This link joins a welding robot's shoulder and elbow, on parallel axes 850 mm apart, and bolts to one reducer output at each: 200 mm across with 18 M10 threads in three clusters on 70 and 90 mm radii at the shoulder, and 132 mm across with nine M10 on a 50 mm radius at the elbow, whose face lies 26 mm further outboard. It must strike two rubber stops, centred 168 mm from the shoulder axis and 31 mm inboard of the shoulder's face, whose faces stand 131° forward and 115° back of upright, once it is 2° past its travel of 135° and 80°, with up to 56 kN; a buffer block needs a seat 122 mm below the elbow axis, 18 mm outboard of the shoulder's face. A 42 mm cable conduit runs from foot to head, the peak moment is 2,700 N m, spatter flies, and 300 are needed a year.

Stiffness rules here, and the conduit wants a hollow, so the link is a closed tube. Ductile iron gives the stiffness with a 6.5 mm wall; aluminium would need about 3 times that and save no weight.

At mid-length the eight-sided section is 132 × 120 mm. The drive's peak gives only 2,700 N m / 90,000 mm³ = 30 MPa there, and the blow on a stop, 56 kN × 168 mm = 9,400 N m, at most 105 MPa. It widens to 194 mm near the shoulder, where it runs into a hub of 244 mm.

It is sand-cast on its side round one long core. The tube is open at foot and head, which holds that core and lets the conduit in and out. A second core, against the hub's inboard face, shapes the dog, its hollow and the hub's three pockets, which open square to the draw. The tube's outside has 1.5° draft, and so have the outboard faces of head and hub: flat ones would lie along the draw and drag in the sand, so these stand 2 mm higher at the head's mid-width than at its sides, and 3 mm at the hub's. Between the tube's walls the core shapes them, with loose pieces in its box. The head's inboard face gets its 2 mm in the pattern, over the milling stock, and is then milled flat with its seat.

A dog beside the hub spans 6 to 33° behind the arm's centre line: 131 + 6 = 137° and 115 − 33 = 82°, each 2° past the travel. Only seats, holes and the head's inboard face are machined. The screw heads are sunk in the outer faces, where a wrench reaches them.

CAD program (FreeCAD, mm):

```python
"""Lower arm, upright. The y axis is the shoulder's axis, J2; J3 is the elbow's.
x points forward, z up the arm and -y outboard. The face of the shoulder's reducer lies at y = -116."""

import math
import FreeCAD as App
import Part
from FreeCAD import Vector

ARM_LENGTH = 850  # J2 to J3
X = Vector(1, 0, 0)
Y = Vector(0, 1, 0)
Z = Vector(0, 0, 1)
PITCH = {3: 0.5, 4: 0.7, 5: 0.8, 6: 1, 8: 1.25, 10: 1.5, 12: 1.75}
TAP_DRILL = {3: 2.5, 4: 3.3, 5: 4.2, 6: 5, 8: 6.8, 10: 8.5, 12: 10.2}
CLEARANCE = {3: 3.4, 4: 4.5, 5: 5.5, 6: 6.6, 8: 9, 10: 11, 12: 13.5}
HEAD_ROOM = {3: 6.5, 4: 7.6, 5: 10, 6: 11, 8: 15, 10: 18, 12: 20}
POINT = 0.5 / math.tan(math.radians(70))  # length of a 140 degree drill point, in diameters
LEAD_IN = 0.8


def polar(r, angle, centre=(0, 0)):
    return centre[0] + r * math.cos(math.radians(angle)), centre[1] + r * math.sin(math.radians(angle))


def corners(a, b, centre=(0, 0)):
    return [(centre[0] + u * a / 2, centre[1] + v * b / 2) for u, v in ((1, 1), (-1, 1), (-1, -1), (1, -1))]


def box(u0, u1, v0, v1):
    return [(u1, v1), (u0, v1), (u0, v0), (u1, v0)]


def mirrored(half, axis=1):
    """A closed outline from its half; axis is the coordinate that changes sign."""
    return [*half, *(tuple(-c if k == axis else c for k, c in enumerate(p)) for p in reversed(half) if p[axis])]


def inset(points, by):
    """A counter-clockwise polygon moved inward."""
    moved = []
    for a, b, c in zip(points[-1:] + points, points, points[1:] + points[:1]):
        m, n = (Vector(p[1] - q[1], q[0] - p[0], 0).normalize() for p, q in ((a, b), (b, c)))
        step = (m + n) * (by / (1 + m.dot(n)))
        moved.append((b[0] + step.x, b[1] + step.y, *b[2:]))
    return moved


def spots(way, level, points):
    """Points on the plane square to an axis; their coordinates are the other two axes in their order."""
    if way.x:
        return [Vector(level, p[0], p[1]) for p in points]
    if way.y:
        return [Vector(p[0], level, p[1]) for p in points]
    return [Vector(p[0], p[1], level) for p in points]


def outline(points, r=0, way=Z, level=0):
    """A polygon with round corners; a third number gives a corner its own radius."""
    flat = spots(way, level, points)
    turns = []
    for a, b, c, p in zip(flat[-1:] + flat, flat, flat[1:] + flat[:1], points):
        back, on, radius = (a - b).normalize(), (c - b).normalize(), p[2] if len(p) > 2 else r
        half = back.getAngle(on) / 2
        run = radius / math.tan(half)
        if run > 1e-3:
            middle = b + (back + on).normalize() * (radius * (1 / math.sin(half) - 1))
            turns.append((b + back * run, middle, b + on * run))
        else:
            turns.append((b,))
    edges = []
    for turn, following in zip(turns, turns[1:] + turns[:1]):
        if len(turn) > 1:
            edges.append(Part.Arc(*turn).toShape())
        if (turn[-1] - following[0]).Length > 1e-4:
            edges.append(Part.LineSegment(turn[-1], following[0]).toShape())
    return Part.Wire(edges)


def pad(way, low, high, points, r=0):
    """Extrudes an outline between two levels of an axis."""
    return Part.Face(outline(points, r, way, low)).extrude(way * (high - low))


def disc(r, low, high, at=(0, 0), edge=0):
    """A cylinder between two levels of y; edge rounds the rim at high."""
    solid = Part.makeCylinder(r, high - low, Vector(at[0], low, at[1]), Y)
    if edge:
        solid = solid.makeFillet(edge, [e for e in solid.Edges if abs(e.CenterOfMass.y - high) < 1e-4])
    return solid


class Holes:
    """Holes of one size. way points out of the face; above is how far over that face the tool still cuts."""

    def __init__(self, kind, way, at, d, depth, above=0):
        self.kind = kind  # drill, tap, pin (reamed to its floor in a jig), sink (flat drill), seat (finish bored, with a lead-in)
        self.way = way
        self.at = at
        self.d = d
        self.depth = depth
        self.above = above

    def pilot(self):
        """Diameter and depth of the drill that goes ahead."""
        if self.kind == "tap":
            return TAP_DRILL[self.d], self.depth + 2 * PITCH[self.d]
        return self.d, self.depth

    def profile(self):
        r, (d, deep) = self.d / 2, self.pilot()
        mouth = [(r, self.above)]
        if self.kind == "seat":
            mouth = [(r, -LEAD_IN), (r + LEAD_IN, 0)]
        if self.kind in ("pin", "sink", "seat"):
            return [(0, -self.depth), (r, -self.depth), *mouth, (0, mouth[-1][1])]
        step = [(d / 2, -self.depth), (r, -self.depth)] if d < self.d else []
        return [(0, -deep - POINT * d), (d / 2, -deep), *step, *mouth, (0, self.above)]


def holes(kind, way, level, at, d, depth, above=0):
    return Holes(kind, way, spots(way, level, at), d, depth, above)


def seat(way, level, d, depth, at=(0, 0)):
    return holes("seat", way, level, [at], d, depth)


def tapped(way, level, at, d, engaged):
    return holes("tap", way, level, at, d, engaged + 2 * PITCH[d], 0.5)


def passing(way, level, at, d, thick, sunk):
    """Clearance holes for screws of size d, counterbored by sunk."""
    return [holes("sink", way, level, at, HEAD_ROOM[d], sunk, CREST_ROOM), holes("drill", way, level, at, CLEARANCE[d], thick + 0.5, 0.5)]


DOWELS = {5: 14, 6: 14, 8: 20, 12: 30}  # diameter: length


def dowel_holes(way, level, at, d):
    """A dowel stands half in each piece."""
    return holes("pin", way, level, at, d, DOWELS[d] / 2 + 0.5, 0.5)


def zero_hole(place, way):
    """Each link has one on either side of a joint. At zero they lie in line and take a gauge with two 4 mm pins, and the encoder is set"""
    return Holes("pin", way, [place], 4, 6, 0.5)


def round_about(way, level, r, angle, centre=(0, 0)):
    """A place on a round face about an axis, and the way out of it."""
    middle, place = spots(way, level, [centre, polar(r, angle, centre)])
    return place, (place - middle).normalize()


def machine(part, features):
    """Cuts bores and holes from a part."""
    tools = []
    for h in features:
        tool = Part.Face(outline(h.profile(), 0, Y)).revolve(Vector(0, 0, 0), Z, 360)
        turn = App.Rotation(Z, h.way)
        tools += [tool.transformed(App.Placement(p, turn).toMatrix()) for p in h.at]
    return part.cut(tools)


def clusters(radii, step, count, start):
    return [polar(r, start + a + step * (k - (count - 1) / 2)) for a in (0, 120, 240) for r in radii for k in range(count)]


class Cycloid:
    """z = 0 is the seat of the case's flange; the output looks toward +z."""

    def __init__(self, output, output_bolts, motor_gap):
        self.output = output  # diameter, face
        self.output_bolts = output_bolts
        self.motor_gap = motor_gap  # motor's flange to the seat


CYCLOIDS = {
    2: Cycloid((200, 82), clusters((70, 90), 16, 3, 30), 54),
    3: Cycloid((132, 57), clusters((50,), 25, 3, 30), 90),
}
PLUG = (10, 8)  # grease plug: thread, length


def shifted(points, by):
    return [(u + by[0], v + by[1]) for u, v in points]


MOTOR_FACE = 20
J2_SEAT = MOTOR_FACE - CYCLOIDS[2].motor_gap
ARM_ROWS = [(-10, 118, -114, -250), (130, 97, -119, -256), (300, 72, -134, -258), (450, 66, -138, -258), (660, 72, -139, -257.5), (860, 78, -140, -255)]
ARM_WALL = 6.5
CROWN = math.tan(math.radians(1.5))  # draft from the parting at x = 0
CREST_ROOM = 4  # the drafted faces of hub and head rise less than this at mid-width, so tools cut from here
HUB, HUB_IN, HUB_OUT = 122, -97, -152
HEAD_R, HEAD_IN, HEAD_OUT = 81, -138, -170
J3_FACE = 5  # the J3 motor's flange
J3_SEAT = J3_FACE - CYCLOIDS[3].motor_gap
J2_OUTPUT, J3_OUTPUT = J2_SEAT - CYCLOIDS[2].output[1], J3_SEAT - CYCLOIDS[3].output[1]
HEAD_AT = (0, ARM_LENGTH)
LOWER_MOUTH = [(HUB_OUT + 6, -20), (-245, 130, 6), (-300, 130), (-300, -20)]  # (y, z)
UPPER_MOUTH = [(HEAD_OUT + 5, 870), (-300, 870), (-300, 710), (-246, 710, 6)]
ARM_DOG = [polar(r, 90 + a) for r, a in ((123, 6), (190, 6), (190, 33), (123, 33))]
J3_STOP_AT, J3_STOP_FACE = (0, 728), -134
J3_STOP_SCREWS, J3_STOP_DOWELS = [(-20, 11), (20, 11)], [(0, -12), (0, 12)]  # y runs away from J3
CLAMP_SEATS = [((8, 106), -158), ((0, 724), -176)]  # place and face of the conduit clamps
CLAMP_SCREWS = [(-31, 0), (31, 0)]
RIB_AT, RIB_HALF = (-267, 555), 38  # crest of the rib across the outer face: y, z
ARM_OUTLETS = [((0, 0), HUB_OUT + 20, J2_OUTPUT), (HEAD_AT, HEAD_OUT, J3_OUTPUT)]  # grease leaves J2 and J3 on their axes: place, and the two faces of the wall


def arm_section(row, wall):
    z, half, inner, outer = row
    side = [(0, outer, 0), (half - 34, outer + CROWN * (half - 34), 14), (half, outer + 44, 16), (half, inner - 15, 14), (half - 16, inner - CROWN * (half - 16), 12), (0, inner, 0)]
    points = inset(mirrored(side, 0), wall)
    return outline([(x, y, r and r - wall / 2) for x, y, r in points], 0, Z, z)


def arm_loft(wall):
    return Part.makeLoft([arm_section(row, wall) for row in ARM_ROWS], True, False, False, 8)


def arm_outside():
    y, z = RIB_AT
    root = box(y, y + 24, z - 12, z + 12)
    draft = RIB_HALF * CROWN
    ribs = []
    for end in (RIB_HALF, -RIB_HALF):
        ribs.append(Part.makeLoft([outline(root, 4, X, 0), outline(inset(root, draft), 4 - draft, X, end)], True, True))
    return arm_loft(0).fuse(ribs)


def drafted_boss(r, outer, inner, at=(0, 0), edge=0):
    """Hub or head. Its outboard face slopes from a crest at the parting to the level outer at its sides; the inboard one is cored or milled flat."""
    wide = r + 1
    boss = disc(r, outer - CREST_ROOM, inner, at, edge)
    return boss.common(pad(Z, at[1] - wide, at[1] + wide, mirrored([(0, outer - CROWN * wide), (wide, outer), (wide, inner + 1)], 0)))


def arm_bosses():
    bosses = [pad(Y, -128, -62, ARM_DOG, 3), pad(Y, -153, J3_STOP_FACE, corners(76, 44, J3_STOP_AT), 10)]
    for at, face in CLAMP_SEATS:
        bosses.append(pad(Y, face, face + 30, corners(82, 20, at), 6))
    return bosses


def arm_body():
    outside, room = arm_outside(), arm_loft(ARM_WALL)
    hub, head = drafted_boss(HUB, HUB_OUT, HUB_IN, edge=3), drafted_boss(HEAD_R, HEAD_OUT, HEAD_IN, HEAD_AT)
    body = outside.cut([pad(X, -150, 150, mouth) for mouth in (LOWER_MOUTH, UPPER_MOUTH)])
    body = body.cut(room)
    body = body.fuse([hub, head, *arm_bosses()]).removeSplitter()
    pockets = [disc(50, HUB_OUT - CREST_ROOM, HUB_OUT + 20, edge=8)]
    for turn in (90, 210, 330):  # between the screws, under the reducer
        pockets.append(pad(Y, HUB_OUT + 14, HUB_IN, [polar(r, turn + a) for r, a in ((69, -24), (96, -26), (96, 0), (96, 26), (69, 24))], 8))
    pockets.append(pad(Y, -108, -62, inset(ARM_DOG, 15), 8))
    return body.cut(pockets)


def on_j3_stop(points):
    return [(J3_STOP_AT[0] + u, J3_STOP_AT[1] - v) for u, v in points]


J2_ARM_BOLTS = CYCLOIDS[2].output_bolts
J3_ARM_BOLTS = shifted(CYCLOIDS[3].output_bolts, HEAD_AT)
ARM_CUTS = [
    seat(Y, HUB_IN, CYCLOIDS[2].output[0], HUB_IN - J2_OUTPUT),
    seat(Y, HEAD_IN, CYCLOIDS[3].output[0], HEAD_IN - J3_OUTPUT, HEAD_AT),
    tapped(Y, J3_STOP_FACE, on_j3_stop(J3_STOP_SCREWS), 8, 11),
    *passing(-Y, HUB_OUT, J2_ARM_BOLTS, 10, J2_OUTPUT - HUB_OUT, 11),
    *passing(-Y, HEAD_OUT, J3_ARM_BOLTS, 10, J3_OUTPUT - HEAD_OUT, 13),
    *[tapped(-Y, face, shifted(CLAMP_SCREWS, at), 5, 10) for at, face in CLAMP_SEATS],
    *[h for at, outer, inner in ARM_OUTLETS for h in (holes("sink", -Y, outer, [at], 18, 1, CREST_ROOM), tapped(-Y, outer, [at], PLUG[0], inner - outer))],
    dowel_holes(Y, J3_STOP_FACE, on_j3_stop(J3_STOP_DOWELS), 8),
    tapped(Y, -62, [polar(179.5, 100)], 8, 12),
    zero_hole(*round_about(Y, HUB_IN - 10, HUB, 0)),
    zero_hole(*round_about(Y, HEAD_IN - 16, HEAD_R, 180, HEAD_AT)),
]

arm = machine(arm_body(), ARM_CUTS)

result = arm
Part.show(result)
```
